The bow of an underwater vehicle shows a camera and two lamps, and needs a face round them that hides their mounts. Positions are across and up from the camera's axis; depths are forward of the end of the vehicle's nose.

- The nose ends in a rounded rectangle, 146 mm wide, from 86 mm below the axis to 37 mm above, widest 24 mm below. Its end falls back from the middle, by 1.8 mm at each side; depths count from the middle.
- The nose's lower edge is open over the middle 59 mm, where a second camera looks ahead and down at 45°. The middle of its glass is 86 mm below the axis and 22 mm behind the nose's end.
- The camera's ring is 56 mm outside and 39 mm inside. The lamps' rings, at (±48.5, -36), are 38 mm outside and 23 mm inside. All end 2.5 mm forward.
- Two M4 standoffs at (±52, 8) end 4 mm forward and carry the face.
- Water stands on both sides; the bow meets knocks first.
- The face must not touch the rings.
- 150 are made a year.

The standoffs fix the back of the face at 4 mm, which leaves 1.5 mm in front of the rings. The face itself is 4 mm thick, since it takes the first knock and holds two screw heads.

Each opening is 6 mm smaller than its ring's outside: 50 mm for the camera, 32 mm for the lamps. The ring's edge is hidden, while 4.5 mm or more stays free round the glass side.

A rim runs back from the face to within 0.3 mm of the nose at the middle of the top and follows its outline, 148 mm wide at the back. The rim's back is flat and the nose's end is not, so the gap grows to 2.1 mm at the sides. Below, the rim runs on across the nose's open edge. There it passes 22 mm ahead of the second camera's glass and 16 mm above its line of sight, so it hides the top of that picture, down to some 20° below level; the first camera sees that part. The rim thins from 3.0 to 2.7 mm on the way. The outside shrinks towards the front, and the openings widen slightly towards the back, so the piece leaves a simple two-part mould, parted at the rim.

It is moulded in PC-ABS, which is tough and takes paint. Two 4.5 mm holes pass the M4 screws.

CAD program (build123d, mm):

```python
"""Bezel. The face round the camera and the lamps.
Drawn where it stands in the vehicle: forward is -x and up is z; the nose ends at x = -298, and the camera's axis is at y = 0, z = 232."""

import math
from bisect import bisect
from collections import namedtuple
from itertools import accumulate
from build123d import *

SIDES = (-1, 1)  # port, starboard
WIDEST_Z = 195
SHELL_WALL = 2.5
SEAM_GAP = 0.3
BODY_ROWS = [(*row, WIDEST_Z) for row in (
    (-268, 90, 157, 273, 5, 3.5), (-259, 101, 149, 282, 5, 3.5), (-235, 116, 142, 290, 5.5, 3.5), (-200, 133, 136, 297, 5.5, 3.5), (-150, 143, 134, 300, 5.5, 3.5),
    (-60, 143, 134, 300, 6, 3.5), (60, 143, 134, 298, 6, 3.5), (150, 137, 136, 293, 5, 3.5), (212, 117, 143, 285, 4, 3.2), (257, 89, 152, 274, 3.2, 2.8),
    (284, 67, 161, 259, 2.7, 2.6), (301, 46, 169, 242, 2.4, 2.4), (312, 25, 178, 224, 2.3, 2.3))]
NOSE_X, BEZEL_X, BEZEL_T, NOSE_FULLNESS = -298, -306, 4, (4.5, 4.5, 208)
BEZEL_ROWS = [(*row, *NOSE_FULLNESS) for row in ((BEZEL_X, 70.5, 149.5, 264), (BEZEL_X + 2.5, 72.5, 147.5, 266.5), (NOSE_X - SEAM_GAP, 74, 146, 268))]
CAMERA_Z = 232
LAMP_Y = 48.5
LAMP_Z = 196
BEZEL_SCREW = (52, 240)
Optic = namedtuple("Optic", "r body bore floor glass_r glass_t thread screw screw_r")
CAMERA = Optic(28, 23.5, 19, 12, 22, 10, 53, 4, 19)
LAMP = Optic(19, 16, 12, 28, 14, 8, 35, 3, 13)
CLEARANCE = {2.5: 2.9, 3: 3.4, 4: 4.5, 5: 5.5, 6: 6.6}
X = Vector(1, 0, 0)


def flank(row, draft, past):
    """The port half of the outline across x, from past the crown round to past the keel. With draft, crown, keel and ends all fall away outboard."""
    x, half, low, high, upper, lower, mid = row
    lean, fine = math.tan(math.radians(draft)), []
    sweep = lean * x / BODY_ROWS[-1][0]
    for k in range(401):
        turn, (rise, power) = k * math.pi / 400, (high - mid, upper) if k <= 200 else (low - mid, lower)
        out, up = (half + past) * round(math.sin(turn), 9) ** (2 / power) - past, abs(round(math.cos(turn), 9)) ** (2 / power)
        fine.append(Vector(x - sweep * out, -out, mid + (rise - math.copysign(lean, rise) * out) * up))
    run = [0, *accumulate((b - a).length for a, b in zip(fine, fine[1:]))]
    spots = [(bisect(run, s := run[-1] * k / 20) - 1, s) for k in range(1, 20)]
    points = [fine[0], *(fine[i] + (fine[i + 1] - fine[i]) * ((s - run[i]) / (run[i + 1] - run[i])) for i, s in spots), fine[-1]]
    ways = [Vector(way * sweep, way, -lean).normalized() * (run[-1] / 20) for way in SIDES]
    return Edge.make_spline(points, ways, parameters=list(range(21)), scale=False)


def even(rows):
    """Rows at even steps, on curves that pass through the given ones and never overshoot them."""
    steps = [math.hypot(b[0] - a[0], max(abs(v - u) for u, v in zip(a[1:4], b[1:4]))) for a, b in zip(rows, rows[1:])]
    rates = [[(v - u) / h for u, v in zip(a, b)] for a, b, h in zip(rows, rows[1:], steps)]
    slopes = [rates[0], *([2 * p * q / (p + q) if p * q > 0 else 0 for p, q in zip(a, b)] for a, b in zip(rates, rates[1:])), rates[-1]]
    out, count = [], min(max(round(sum(steps) / 15), 12), 40)
    for i in range(count):
        s, k = i * sum(steps) / (count - 1), 0
        while k < len(steps) - 1 and s > steps[k]:
            s, k = s - steps[k], k + 1
        t, h = s / steps[k], steps[k]
        out.append([(1 + 2 * t) * (1 - t) ** 2 * a + t * (1 - t) ** 2 * h * p + t * t * (3 - 2 * t) * b + t * t * (t - 1) * h * q for a, b, p, q in zip(rows[k], rows[k + 1], slopes[k], slopes[k + 1])])
    return out


def whole_body(rows):
    flanks = [flank(row, 0, 0) for row in even(rows)]
    return Solid.make_loft([Wire([edge, edge.mirror(Plane.XZ)]) for edge in flanks])


BEZEL_POSTS = [(side * BEZEL_SCREW[0], BEZEL_SCREW[1]) for side in SIDES]


def bezel_room():
    """The back of the face, and its holes, which widen toward the back."""
    seat = BEZEL_X + BEZEL_T
    room = whole_body([(x, half - less, low + less, high - less, *rest) for (_, half, low, high, *rest), x, less in ((BEZEL_ROWS[1], seat, SHELL_WALL), (BEZEL_ROWS[2], NOSE_X + 1, SHELL_WALL - 0.3))])
    eyes = [((0, CAMERA_Z), CAMERA.r - 3), *(((side * LAMP_Y, LAMP_Z), LAMP.r - 3) for side in SIDES), *((at, CLEARANCE[4] / 2) for at in BEZEL_POSTS)]
    return room.fuse(*(Solid.make_cone(r, r + 0.1, BEZEL_T + 2, Plane((BEZEL_X - 1, *at), z_dir=X)) for at, r in eyes))


with BuildPart() as part:
    add(whole_body(BEZEL_ROWS))
    add(bezel_room(), mode=Mode.SUBTRACT)

result = part.part
```
